- Keeps the propellers of a small filming quadcopter off walls and people, carries the battery and is what the craft stands on.
- Datum: middle of the rotor square, on the floor; x forward, z up.
- Propellers: 51 mm across, at (±31.8, ±31.8) mm, blades between z 19 and 22. Air comes from above.
- Airframe: four bosses on the x and y axes, 29.3 mm from the middle, faces at z 26.6. Screws of 1.6 mm stand 4.4 mm out of them.
- Battery: 17 mm wide, 12.5 to 13.3 mm high, lying along x in the middle, pressed down by two foam pads 3 mm thick and 12 mm wide.
- A USB-C plug, 12.35 x 6.5 mm, comes up from below at x 1.9, its long side across.
- Load: 35 N rearward on the front edge, without a break.
- Room: 140 x 140 mm in plan.
- 20,000 a year, used from 0 °C.

Four rings, four bosses and a battery bay in one piece suit injection-moulded polycarbonate. The cavity forms the inlets, the core the undersides, and a slide from each end the bay. The cavity also reaches down between the two beams to form the loops' tops. Inner faces drafted like the rest of the beams would catch it there by 0.06 mm a side, as they close in from 17.9 mm apart at z 18 to 17.8 mm at z 23.5. So from the rear loop to the front one these faces open upward, from 18.0 mm apart at z 18 to 18.1 mm at z 23.5, which leaves the beams 1.5 mm thick. The cavity's way also nicks the two front lips by under 0.3 mm, where they reach over the front loop's corners.

Each ring has a 53.8 mm throat, which leaves the tips 1.4 mm, and runs from z 18 to 24 to cover the blades. The inlet flares at 3.9 mm radius to a 62.4 mm lip. Walls are 1.2 mm. That is slim: by estimate a knock of about 12 N already bends a lip into the blades, but thicker rings would cost mass.

Bridges 1.4 mm thick join the rings outside. Two 1.5 mm webs under each boss tie it to both rings. The bosses have 1.3 mm pilots, in which the screws form their thread.

The battery runs through two loops, 17.3 x 13.5 mm inside, with a recess 1.5 mm deep in each roof for the pad. The 7.6 mm between the loops passes the USB plug.

The part in CadQuery (millimetres):

```python
"""Guard."""

import math
import cadquery as cq

WHEELBASE = 90
ROTOR = WHEELBASE / 2 / math.sqrt(2)  # a rotor's distance from both middle planes
DRAFT, WALL_DRAFT = 1, 0.6
BOSS_AT, BOSS_SPLIT = 29.3, 26.6  # the four bosses where frame and guard meet
M16_PILOT = 1.3
RING_BOTTOM, RING_TOP, RING_WALL = 18, 24, 1.2
THROAT_R, FLARE_R, LIP_R, RING_EDGE = 26.9, 3.9, 31.2, 0.3
GUARD_PARTING = 23.5
BRIDGE_AT, BRIDGE_T, BRIDGE_R, BRIDGE_BLEND, BRIDGE_CROTCH = 55.1, 1.4, 2.5, 10, 0.7
BRIDGE_EDGE = [(20.5, RING_BOTTOM), (11, 18.1), (8, 20.3)]  # half of the stepped lower edge
GUARD_BOSS_D, GUARD_BOSS_BOTTOM = 5, 22
BRACES, BRACE_T = (BOSS_AT - 1.9, BOSS_AT + 1.9), 1.5  # two webs under each boss tie it to both ducts over their whole depth
CROTCH_AT, CROTCH_R, CROTCH_T = 37.2, 1.2, 1.5  # the lips of two ducts run together beside each boss
PACK_W, PACK_H, LOOP_WALL = 17.3, 13.5, 1.5  # the bay of a slim 2S 500 mAh pack
FOAM_W = 12
FOAM_SINK = 1.5
LOOP_ROOF = LOOP_WALL + PACK_H + FOAM_SINK
LOOP_TOP, LOOP_HALF = LOOP_ROOF + LOOP_WALL, PACK_W / 2 + LOOP_WALL + 0.2
LOOPS = [(-7, -2), (5.8, 10.6)]  # rear and front face of each loop
BEAM_EDGE = [(15.6, RING_BOTTOM), (15.6, GUARD_PARTING), (8.6, GUARD_PARTING), (5, 18.5)]  # the beams that carry the loops
BEAM_GAP = 18  # between the beams at the loops' tops; it widens upward from there, so that the cavity draws out


def slope(degrees):
    return math.tan(math.radians(degrees))


def both_ways(half):
    """A whole outline from the half that lies at positive first coordinates."""
    return [*half, *((-a, b) for a, b in reversed(half))]


def at_rotors(body):
    """Four copies, one at each rotor."""
    places = [(x, y, 0) for x in (-ROTOR, ROTOR) for y in (-ROTOR, ROTOR)]
    return cq.Workplane(obj=cq.Compound.makeCompound([body.translate(place).val() for place in places]))


def quarter_turns(body):
    """Four copies, a quarter turn apart about z."""
    copies = [body.rotate((0, 0, 0), (0, 0, 1), angle).val() for angle in (0, 90, 180, 270)]
    return cq.Workplane(obj=cq.Compound.makeCompound(copies))


def web(y, profile, thick, parting, draft=DRAFT, radius=0):
    """An upright wall along x with that profile, thickest at the mould's parting and drafted both ways from it."""
    levels = [z for _, z in profile]
    heights = sorted({min(min(levels) - 1, parting), parting, max(max(levels) + 1, parting)})
    wall = cq.Workplane("XZ", origin=(0, y + thick, 0)).polyline(profile).close().extrude(2 * thick)
    if radius:
        wall = wall.edges("|Y").fillet(radius)
    section = both_ways([(thick / 2 - abs(z - parting) * slope(draft), z) for z in heights])
    return wall.intersect(
        cq.Workplane("YZ", origin=(-WHEELBASE, y, 0)).polyline(section).close().extrude(2 * WHEELBASE)
    )


def turned(profile):
    """A solid of revolution about z from (radius, z) points."""
    return cq.Workplane("XZ").polyline(profile).close().revolve(360, (0, 0, 0), (0, 1, 0))


def boss(diameter, bottom, parting, top):
    """A round boss, drafted both ways from the parting."""
    return turned([(0, bottom), *((diameter / 2 - abs(z - parting) * slope(DRAFT), z) for z in (bottom, parting, top)), (0, top)])


def bell_mouth(inset):
    """All that lies within a duct's inner face, or within a face that far into its wall; the lip's upper edge is rounded."""
    throat, knee = THROAT_R + inset, RING_TOP - FLARE_R
    foot = throat - (knee - RING_BOTTOM) * slope(2 * DRAFT)
    crest, reach = THROAT_R + FLARE_R, (FLARE_R - inset) * math.sqrt(0.5)
    profile = (
        cq.Workplane("XZ")
        .moveTo(0, RING_BOTTOM)
        .lineTo(foot, RING_BOTTOM)
        .lineTo(throat, knee)
        .threePointArc((crest - reach, knee + reach), (crest, RING_TOP - inset))
    )
    if inset:
        profile = (
            profile.lineTo(LIP_R, RING_TOP - inset)
            .lineTo(LIP_R, RING_TOP - RING_EDGE)
            .tangentArcPoint((-RING_EDGE, RING_EDGE))
            .lineTo(0, RING_TOP)
        )
    else:
        profile = profile.lineTo(crest, RING_TOP + 1).lineTo(0, RING_TOP + 1)
    return profile.close().revolve(360, (0, 0, 0), (0, 1, 0))


def pack_way(start, end):
    """The room for the pack and its pad, widening from start to end along x for the slide that forms it."""
    r = 0.8
    way = cq.Workplane("YZ", origin=(start, 0, 0))
    for offset in (0, end - start):
        more = abs(offset) * slope(DRAFT)
        side, pad = PACK_W / 2 + more, FOAM_W / 2 + 0.2 + more
        bottom, top, roof = LOOP_WALL - more, LOOP_WALL + PACK_H + more, LOOP_ROOF + more
        way = (
            way.workplane(offset=offset)
            .moveTo(pad, roof)
            .lineTo(pad, top)
            .lineTo(side - r, top)
            .tangentArcPoint((r, -r))
            .lineTo(side, bottom + r)
            .tangentArcPoint((-r, -r))
            .lineTo(r - side, bottom)
            .tangentArcPoint((-r, r))
            .lineTo(-side, top - r)
            .tangentArcPoint((r, r))
            .lineTo(-pad, top)
            .lineTo(-pad, roof)
            .close()
        )
    return way.loft(ruled=True)


def bridge_blends():
    """The radii between a bridge and the two lips that it joins."""
    length, thick, depth = 2 * BRIDGE_EDGE[0][0], BRIDGE_T - 0.1, RING_WALL - 0.05

    def plan(*points):
        return cq.Workplane("XY", origin=(0, 0, RING_TOP)).pushPoints(points)

    return (
        plan((ROTOR, ROTOR), (-ROTOR, ROTOR))
        .circle(LIP_R - RING_EDGE - 0.1)
        .extrude(-depth)
        .union(plan((0, BRIDGE_AT)).rect(length, thick).extrude(-depth))
        .intersect(plan((0, BRIDGE_AT)).rect(length, BRIDGE_BLEND).extrude(-depth))
        .edges("|Z")
        .filter(lambda e: abs(e.Center().y - BRIDGE_AT - thick / 2) < 0.01)
        .fillet(BRIDGE_BLEND)
        .edges("|Z")
        .filter(lambda e: abs(e.Center().y - BRIDGE_AT + thick / 2) < 0.01)
        .fillet(BRIDGE_CROTCH)
    )


def make_guard():
    # four ducts, solid for now
    guard = at_rotors(bell_mouth(RING_WALL))
    # stepped bridges from duct to duct, blended into the lips
    bridge = both_ways([(BRIDGE_EDGE[0][0], RING_TOP), *BRIDGE_EDGE])
    guard = guard.union(quarter_turns(web(BRIDGE_AT, bridge, BRIDGE_T, GUARD_PARTING, radius=BRIDGE_R)))
    guard = guard.union(quarter_turns(bridge_blends()))
    # braces under the bosses
    brace = both_ways([(ROTOR - THROAT_R, RING_BOTTOM + 0.2), (ROTOR - THROAT_R, GUARD_PARTING)])
    for y in BRACES:
        guard = guard.union(quarter_turns(web(y, brace, BRACE_T, GUARD_PARTING, WALL_DRAFT)))
    crotch = (
        cq.Workplane("XY", origin=(0, 0, RING_TOP))
        .moveTo(BOSS_AT, 1.5 * CROTCH_R)
        .lineTo(CROTCH_AT, 1.5 * CROTCH_R)
        .lineTo(CROTCH_AT, CROTCH_R)
        .threePointArc((CROTCH_AT - CROTCH_R, 0), (CROTCH_AT, -CROTCH_R))
        .lineTo(CROTCH_AT, -1.5 * CROTCH_R)
        .lineTo(BOSS_AT, -1.5 * CROTCH_R)
        .close()
        .extrude(-CROTCH_T)
    )
    guard = guard.union(quarter_turns(crotch))
    # two beams under the middle, and the loops that hang from them
    beam = [*both_ways(BEAM_EDGE), (LOOPS[0][0] - 2, PACK_H + LOOP_WALL), (LOOPS[1][1] + 1, PACK_H + LOOP_WALL)]
    for side in (1, -1):
        y = side * (LOOP_HALF - LOOP_WALL / 2 + 0.15)
        guard = guard.union(web(y, beam, LOOP_WALL + 0.2, GUARD_PARTING, WALL_DRAFT))
    for rear, front in LOOPS:
        length, width = front - rear + 0.2, 2 * LOOP_HALF + 0.2
        less = 2 * LOOP_TOP * slope(WALL_DRAFT)
        loop = (
            cq.Workplane("XY", origin=((rear + front) / 2, 0, 0))
            .rect(length - less, width - less)
            .workplane(offset=LOOP_TOP)
            .rect(length, width)
            .loft()
            .faces("<Z")
            .edges("|X")
            .fillet(LOOP_WALL + 0.3)
        )
        guard = guard.union(loop)
    # the cavity's way down between the beams to the loops' tops
    cavity = (
        cq.Workplane("XY", origin=((LOOPS[0][0] + LOOPS[1][1]) / 2, 0, LOOP_TOP))
        .rect(LOOPS[1][1] - LOOPS[0][0] + 0.4, BEAM_GAP)
        .extrude(RING_TOP + 1 - LOOP_TOP, taper=-WALL_DRAFT)
    )
    guard = guard.cut(cavity)
    guard = guard.cut(pack_way(LOOPS[0][1] + 0.2, LOOPS[0][0] - 0.2))
    guard = guard.cut(pack_way(LOOPS[1][0] - 0.2, LOOPS[1][1] + 0.2))
    # open the ducts
    guard = guard.cut(at_rotors(bell_mouth(0)))
    bosses = boss(GUARD_BOSS_D, GUARD_BOSS_BOTTOM, GUARD_PARTING, BOSS_SPLIT).translate((BOSS_AT, 0, 0))
    guard = guard.union(quarter_turns(bosses))
    return guard.cut(quarter_turns(guard_pilot().translate((BOSS_AT, 0, 0))))


def guard_pilot():
    r = M16_PILOT / 2
    return turned([(0, GUARD_BOSS_BOTTOM), (r - 0.03, GUARD_BOSS_BOTTOM), (r + 0.03, BOSS_SPLIT - 0.3), (r + 0.3, BOSS_SPLIT), (0, BOSS_SPLIT)])


result = make_guard()
```
